Cross member at the front end of a welded machine frame made of 150 mm square tube. Distances count from its right end.

- Right end: butts against the side of a lengthwise tube.
- Left end: closed by a 6 mm cap, whose outer face must lie at 1,475 mm.
- A second lengthwise tube is welded to its back at 1,400 mm.
- Below, also at 1,400 mm, a levelling foot's M24 stud comes up through a threaded pad and reaches 20 mm above the member's underside.
- Three step brackets are welded to the front, at 110, 673 and 1,236 mm. Someone may put 1 kN on one, 339 mm out from the front face.
- Cleanroom, painted with the frame. 12 a year.

Joints with the other tubes come out flush if this one has the same 150 mm section, so it is S235 square tube with an 8 mm wall, sawn to 1,469 mm. The cap makes up the last 6 mm.

A step twists it by 1,000 N × (339 + 75) mm = 414 N·m. In a closed section that gives 414,000 / (2 × 142² × 8) = 1.3 MPa. An open channel would twist far more for the same weight.

The only hole is 25 mm wide, in the lower wall at 1,400 mm. It lets the M24 stud rise into the tube as the foot is adjusted, and it vents the tube during welding. The thread is in the pad, since an 8 mm wall is too thin for M24. The ends' outer edges are broken 0.3 mm.

The model, in build123d:

```python
"""Front rail. x runs along it from right to left and counts from the machine's middle: its right end, the brief's datum, is at x = -855. y points to the front."""

from collections import namedtuple
from functools import cache
from build123d import *

UP = (0, 0, 1)
DOWN = (0, 0, -1)
SIDES = (-1, 1)
HANGING = (Align.CENTER, Align.CENTER, Align.MAX)
EDGE_BREAK = 0.3
BED_W = 2010
TUBE = 150
TUBE_WALL = 8
TUBE_R = 12
POST = 180
POST_X = (-1180, -193, 780)
CAP_T = 6
POST_Y, RAIL_Y = (BED_W - POST) / 2, (BED_W - TUBE) / 2
FRAME_FRONT, FRAME_REAR, FRAME_LEFT = -1752, 1333, 620
STUB_Y = FRAME_LEFT - TUBE / 2
TROUGH_SCREWS, FRAME_EARTH = [(x, FRAME_LEFT - 22) for x in (-1560, -1440, -1320)], (-1500, STUB_Y)
ISOLATOR_X = (-750, 310)
ISOLATOR_HOLES = (65, 50)
STUD = 24


def aim(point, way):
    """The place whose z axis leaves the point along way."""
    return Location(Plane(origin=point, z_dir=way))


def bore(points, way, d, depth):
    """Round holes from a face that looks along way."""
    with Locations(*[aim(p, way) for p in points]):
        Cylinder(d / 2, depth, align=HANGING, mode=Mode.SUBTRACT)


def square(x, y, half_x, half_y):
    return [(x + s * half_x, y + t * half_y) for s in SIDES for t in SIDES]


def level(points, z):
    return [(x, y, z) for x, y in points]


Tube = namedtuple("Tube", "start end stud isolator")
TUBES = {
    "Nose rail": Tube(FRAME_FRONT + CAP_T, POST_X[0] - POST / 2, FRAME_FRONT + TUBE / 2, None),
    "Front side rail": Tube(POST_X[0] + POST / 2, POST_X[1] - POST / 2, None, ISOLATOR_X[0]),
    "Middle side rail": Tube(POST_X[1] + POST / 2, POST_X[2] - POST / 2, None, ISOLATOR_X[1]),
    "Tail rail": Tube(POST_X[2] + POST / 2, FRAME_REAR - CAP_T, FRAME_REAR - TUBE / 2, None),
    "Stub rail": Tube(FRAME_FRONT + TUBE, POST_X[0] - POST / 2, None, None),
    "Front rail": Tube(TUBE / 2 - RAIL_Y, FRAME_LEFT - CAP_T, FRAME_LEFT - TUBE / 2, None),
    "Cross rail": Tube(POST / 2 - POST_Y, POST_Y - POST / 2, None, None),
    "Rear rail": Tube(TUBE / 2 - RAIL_Y, RAIL_Y - TUBE / 2, None, None),
}


def frame_tube(name):
    tube = TUBES[name]
    with BuildPart() as rail:
        with BuildSketch(Plane.YZ.offset(tube.start)):
            RectangleRounded(TUBE, TUBE, TUBE_R)
            RectangleRounded(TUBE - 2 * TUBE_WALL, TUBE - 2 * TUBE_WALL, TUBE_R - TUBE_WALL, mode=Mode.SUBTRACT)
        extrude(amount=tube.end - tube.start)
        chamfer([edge for end in rail.faces().filter_by(Axis.X) for edge in end.outer_wire().edges()], EDGE_BREAK)
        if tube.stud is None:
            bore([((tube.start + tube.end) / 2, 0, -TUBE / 2)], DOWN, 7, TUBE_WALL)  # vent
        else:
            bore([(tube.stud, 0, -TUBE / 2)], DOWN, STUD + 1, TUBE_WALL)
        if name == "Stub rail":
            bore([(x, y - STUB_Y, TUBE / 2) for x, y in TROUGH_SCREWS], UP, 6, TUBE_WALL)
            bore([(FRAME_EARTH[0], 0, TUBE / 2)], UP, 4, TUBE_WALL)
        if tube.isolator is not None:
            bore(level(square(tube.isolator, 0, *ISOLATOR_HOLES), TUBE / 2), UP, 8, TUBE_WALL)
    return rail.part


@cache
def make_front_rail():
    return frame_tube("Front rail")


result = make_front_rail()
```
